The tilting part of a robot's wrist swings ±125° about the bend axis and carries the tool's reducer.

Origin: wrist centre. x points to the tool, y along the bend axis.

- Bend reducer: seat at y = −100 facing −y, 190 mm pilot, twelve M8 on 208 mm.
- Far pivot: bearing 55 × 72 × 9 mm at y = 73 to 82, seal 60 × 72 × 8 mm at y = 65 to 73.
- Tool reducer: seat at x = 165, 140 mm pilot, eight M8 on 170 mm.
- A bearing sleeve, 55 mm across, parallel to y at x = 100, from y = 38 to 86. Its collar, 59 mm across, lies at y = 82 to 86; an M6 set screw holds it by a groove at y = 47.5 to 54. The shaft inside it drives a bevel gear on the x axis.
- Gear cover: flat face at y = 88.
- The fixed wrist turns between: a disc of 184 mm at y = −60 to −35, a hub of 104 mm up to y = 62.
- Load: 1,620 N at x = 465, 200 mm off axis; 1,950 N m peak about y.
- Greased gears inside. 3,000 a year.

Two cheeks, a flange and closed gear rooms have to hold their places under 1,950 N m, so they are one cored sand casting in ductile iron. It is stiff, and tight enough to hold grease.

The large cheek is a ring 232 mm across round the bend reducer. Twelve M8 screws at 104 mm radius each carry 1,950 / (12 × 0.104) = 1.6 kN by friction. The small cheek is 23 mm thick. Its 72 mm bore takes bearing and seal in line, and lies within the 190 mm bore opposite. Both can therefore be ground in one holding, which keeps the axis straight.

Inside the large cheek a 192 mm recess gives the fixed disc 4 mm all round. The small cheek stands 3 mm off the hub. Ribs from x = 144 to 161 tie the tool reducer's flange to the large cheek. Two M10 × 1 ports let grease in and out of the tool's gear room.

CAD program (FreeCAD, mm):

```python
"""Wrist fork."""

import math

import FreeCAD as App
import Part
from FreeCAD import Vector

X, Y, Z = Vector(1, 0, 0), Vector(0, 1, 0), Vector(0, 0, 1)
PITCH = {4: 0.7, 5: 0.8, 6: 1, 8: 1.25, 10: 1.5, 12: 1.75, 16: 2, 20: 2.5, 24: 3}
LEAD_IN = 0.5
HOUSED = 0.01  # H6: a bearing's outer ring slides in its bore
RAMP, RAMP_ANGLE = 2, 30  # length and angle of an O-ring's lead-in
RAMP_RISE = RAMP * math.tan(math.radians(RAMP_ANGLE))


def pos(x, y, z=0):
    return App.Placement(Vector(x, y, z), App.Rotation())


def facing(point, way, across=None):
    """A place at point whose z looks along way."""
    if across is None:
        across = Y if abs(way.x) > 0.99 else X
    return App.Placement(Vector(*point), App.Rotation(across, way.cross(across), way, "ZXY"))


def polar(radius, angle):
    return radius * math.cos(math.radians(angle)), radius * math.sin(math.radians(angle))


def ring(radius, angles, z=0):
    return [pos(*polar(radius, a), z) for a in angles]


def evenly(count, first=0):
    return [first + 360 * k / count for k in range(count)]


def radial(radius, angle, z):
    """A place on a rim, looking outward."""
    return facing((*polar(radius, angle), z), Vector(*polar(1, angle), 0), Z)


GREASE_D = 10
PORT_SEAT = 16
BEARINGS = {"6811": (55, 72, 9)}
GAUGE_HOLE = (6, 8)  # a pair across each joint takes the two pins of a mastering gauge at the axis's zero
DISC_R = 92
RING_R = 116
RING_Y = (-100, -62)
CHEEK_Y = (65, 88)
COVER_HALF = (56, 69)
CROSS_CENTRES = 100
J6_SEAT = 165
J5_PILOT = 190
J6_PILOT = 140
SLEEVE_D = 55
RIB_TOP = 96.5
J5_AT, J6_AT = facing((0, RING_Y[0], 0), -Y), facing((J6_SEAT, 0, 0), X)
# socket screws: size, length, grip, places on the tapped face
J5_CASE_BOLTS = (8, 35, 18, [J5_AT * p for p in ring(104, evenly(12, 15))])
J6_CASE_BOLTS = (8, 30, 18, [J6_AT * p for p in ring(85, evenly(8, 22.5))])
COVER_BOLTS = (6, 35, 25, [facing((x, CHEEK_Y[1], s * z), Y) for x, z in ((-41, 41), (45, 46), (149, 54)) for s in (1, -1)])
SET_SCREW, SET_SCREW_AT = (6, 8), facing((0, 50.5, -34), -Z)  # its tip stands in the sleeve's groove


def outline(points, u, v, origin=Vector(0, 0, 0)):
    """A polygon on the plane of u and v, rounded at the corners that have a radius."""
    corners = [origin + u * p[0] + v * p[1] for p in points]
    stops = []
    for k, corner in enumerate(corners):
        radius = points[k][2] if len(points[k]) > 2 else 0
        if not radius:
            stops.append((corner,))
            continue
        before = (corners[k - 1] - corner).normalize()
        after = (corners[(k + 1) % len(corners)] - corner).normalize()
        half = before.getAngle(after) / 2
        reach = radius / math.tan(half)
        middle = corner + (before + after).normalize() * (radius / math.sin(half) - radius)
        stops.append((corner + before * reach, middle, corner + after * reach))
    edges = []
    for k, stop in enumerate(stops):
        edges.append(Part.makeLine(stops[k - 1][-1], stop[0]))
        if len(stop) == 3:
            edges.append(Part.Arc(*stop).toShape())
    return Part.Face(Part.Wire(edges))


def oblong(u0, u1, v0, v1, radius=0):
    return [(u0, v0, radius), (u1, v0, radius), (u1, v1, radius), (u0, v1, radius)]


def centred(length, width, radius=0):
    return oblong(-length / 2, length / 2, -width / 2, width / 2, radius)


def pad(axis, start, end, points, edge=0):
    """Extrudes corners from start to end along an axis: (y, z) along X, (x, z) along Y, (x, y) along Z. edge rounds both rims."""
    u, v = (Y, Z) if axis == X else (X, Z) if axis == Y else (X, Y)
    solid = outline(points, u, v, axis * start).extrude(axis * (end - start))
    if edge:
        rims = [e for e in solid.Edges
                if min(abs(e.CenterOfMass.dot(axis) - level) for level in (start, end)) < 1e-4]
        solid = solid.makeFillet(edge, rims)
    return solid


def drum(points, place):
    """Revolves corners (radius, z) about the z of a place."""
    solid = outline(points, X, Z).revolve(Vector(0, 0, 0), Z, 360)
    return solid.transformed(place.toMatrix())


def boss(diameter, start, end, place, edge=0):
    return drum([(0, start), (diameter / 2, start), (diameter / 2, end, edge), (0, end)], place)


def hole(place, d, depth, kind="drill", thread=0):
    """The tool of a hole: threads at their major diameter, blind ones with the tap drill's point, bores with a lead-in."""
    r = d / 2
    if kind == "tap":
        core = r - PITCH[d] / 2
        wall = [(r, 0), (r, -thread), (core, -thread), (core, -depth), (0, -depth - 0.6 * core)]
    elif kind == "fit":
        wall = [(r + LEAD_IN, 0), (r, -LEAD_IN), (r, -depth), (0, -depth)]
    elif kind == "sealed fit":
        wall = [(r + RAMP_RISE, 0), (r, -RAMP), (r, -depth), (0, -depth)]
    elif kind == "blind":
        wall = [(r, 0), (r, -depth), (0, -depth - 0.6 * r)]
    else:
        wall = [(r, 0), (r, -depth), (0, -depth)]
    return drum([(0, 0), *wall], place)


def tapped(size, length, grip, spots):
    thread = length - grip + 1.5 * PITCH[size]
    return [hole(s, size, thread + 2 * PITCH[size], "tap", thread) for s in spots]


def pilot_bore(place, d, depth):
    """The H7 seat of a reducer or flange, with a ramp for the O-ring on its spigot."""
    return hole(place, d, depth, "sealed fit")


def gauge_holes(*places):
    return [hole(p, *GAUGE_HOLE, "blind") for p in places]


CROSS_LINE = facing((0, 0, 0), Y)
J6_PORTS = [facing((106, 20, 47 * s), Z * s) for s in (1, -1)]


def cover_plan():
    narrow, wide = COVER_HALF
    half = [(-narrow, narrow, 32), (40, narrow, 200), (95, wide, 120), (J6_SEAT - 3, wide, 14)]
    return half + [(x, -z, r) for x, z, r in half[::-1]]


def fork_casting():
    hand_line, second = facing((0, 0, 0), X), CROSS_LINE * pos(CROSS_CENTRES, 0)
    fork = drum([(0, 92), (36, 92, 8), (95, 141, 8), (96, J6_SEAT), (0, J6_SEAT)], hand_line)
    fork = fork.cut(pad(Y, CHEEK_Y[1], 110, centred(400, 200)))
    fork = fork.fuse(drum([(0, -22), (33, -22, 20), (34, CHEEK_Y[0] + 2), (0, CHEEK_Y[0] + 2)], second))
    fork = fork.fuse(pad(Y, *CHEEK_Y, cover_plan()))
    fork = fork.fuse(pad(Y, RING_Y[0] + 3, RING_Y[1] - 1,
                         [(30, -110), (110, -72, 80), (J6_SEAT - 3, -72, 8), (J6_SEAT - 3, 72, 8), (110, 72, 80), (30, 110)], edge=5))
    fork = fork.fuse(drum([(0, RING_Y[0]), (RING_R - 1, RING_Y[0]), (RING_R, RING_Y[1], 8), (0, RING_Y[1])], CROSS_LINE))
    # ribs from the flange to the large cheek
    fork = fork.fuse(pad(X, 144, J6_SEAT - 4,
                         [(-92, -70), (-50, -RIB_TOP, 20), (24, -RIB_TOP, 8), (24, RIB_TOP, 8), (-50, RIB_TOP, 20), (-92, 70)], edge=4))
    # seat of the zero mark
    mark_at = CROSS_LINE * App.Placement(Vector(0, 0, 0), App.Rotation(Z, 125))
    fork = fork.cut(pad(Z, RING_Y[1] - 3, RING_Y[1], oblong(101, 125, -21, 21, 3)).transformed(mark_at.toMatrix()))
    fork = fork.fuse([boss(PORT_SEAT + 6, -20, 0, p) for p in J6_PORTS]).removeSplitter()
    fork = fork.cut([boss(PORT_SEAT + 2, 0, 18, p) for p in J6_PORTS])
    fork = fork.cut(boss(J5_PILOT - 5, RING_Y[0], RING_Y[1], CROSS_LINE))
    fork = fork.cut(boss(2 * DISC_R + 8, RING_Y[1], -29, CROSS_LINE, edge=6))
    # gear rooms
    fork = fork.cut(boss(66, CHEEK_Y[0], CHEEK_Y[1], CROSS_LINE))
    fork = fork.cut(drum([(0, 8), (28, 8, 4), (28, 36), (25, 39), (25, CHEEK_Y[1]), (0, CHEEK_Y[1])], second))
    fork = fork.cut(drum([(0, 104), (30, 104, 5), (31, 132), (J6_PILOT / 2 - 3, 144), (J6_PILOT / 2 - 2, J6_SEAT), (0, J6_SEAT)], hand_line))
    return fork


CHEEK_AT = CROSS_LINE * pos(0, 0, CHEEK_Y[1])
FORK_CLAMPING = [hole(J5_AT * p, 6.6, RING_Y[1] - RING_Y[0]) for p in ring(104, (60, 180, 300))]
FORK_HOLES = [
    *FORK_CLAMPING,
    pilot_bore(J5_AT, J5_PILOT, 39),
    *tapped(*J5_CASE_BOLTS),
    pilot_bore(J6_AT, J6_PILOT, 21),
    *tapped(*J6_CASE_BOLTS),
    hole(CHEEK_AT, BEARINGS["6811"][1] + HOUSED, 24, "fit"),
    hole(CHEEK_AT * pos(CROSS_CENTRES, 0), 63, 6, "fit"),
    hole(CHEEK_AT * pos(CROSS_CENTRES, 0, -6), SLEEVE_D, 46, "fit"),
    hole(pos(CROSS_CENTRES, 0) * SET_SCREW_AT, *SET_SCREW),
    *tapped(*COVER_BOLTS),
    *[hole(p, GREASE_D, 24) for p in J6_PORTS],
    *gauge_holes(J5_AT * radial(RING_R, 90, -22), J6_AT * radial(RIB_TOP, 90, -10)),
]

casting = fork_casting()
result = casting.cut(FORK_HOLES).removeSplitter()
Part.show(result)
```
